A stainless feeder bowl sits on a vibrating drive disc, 238 mm across and 14 mm thick, and has to come off for cleaning. A central bolt holds it down, but its floor also needs holding at the disc's edge, at six places. The floor overhangs the disc and rests on its top face. The disc's rim has an M5 thread at mid-height at each place. The drive puts up to 82 N m, reversing 52 times a second, between disc and bowl; if the rim had to carry it all, each place would see 115 N along the rim. That makes 240 pieces a year.

At each place a small plate stands against the disc's rim, welded by its top edge to the underside of the floor and held by one M5 screw. Six screws and the centre bolt then free the bowl.

The plate is 14 mm high, the same as the disc, so its 5.5 mm hole lies in the middle. It is 14 mm wide; against the curved rim the flat back stands off by only 0.2 mm at its sides.

The 115 N acts 7 mm from the weld: 800/(4 × 14²/6) = 6 N/mm² at 4 mm thickness, low enough for endless reversals. The top corners stay square for the weld and the lower ones are rounded to 3 mm. I use 304, to weld to the bowl; it is cut by laser and tumbled.

The model, in CadQuery:

```python
"""Rim lug, drawn lying on its back: +Y is up, toward the weld, and Z points out from the disc's rim."""

import cadquery as cq

CLEAR = {3: 3.4, 4: 4.5, 5: 5.5, 6: 6.6, 8: 9, 10: 11, 12: 13}  # ISO 273
LUG_W = 14
LUG_T = 4
LUG_H = 14


def make_rim_lug():
    return (
        cq.Workplane("XY")
        .box(LUG_W, LUG_H, LUG_T, centered=(True, True, False))
        .edges("|Z and <Y")
        .fillet(3)
        .cut(cq.Workplane("XY").circle(CLEAR[5] / 2).extrude(LUG_T))
    )


result = make_rim_lug()
```
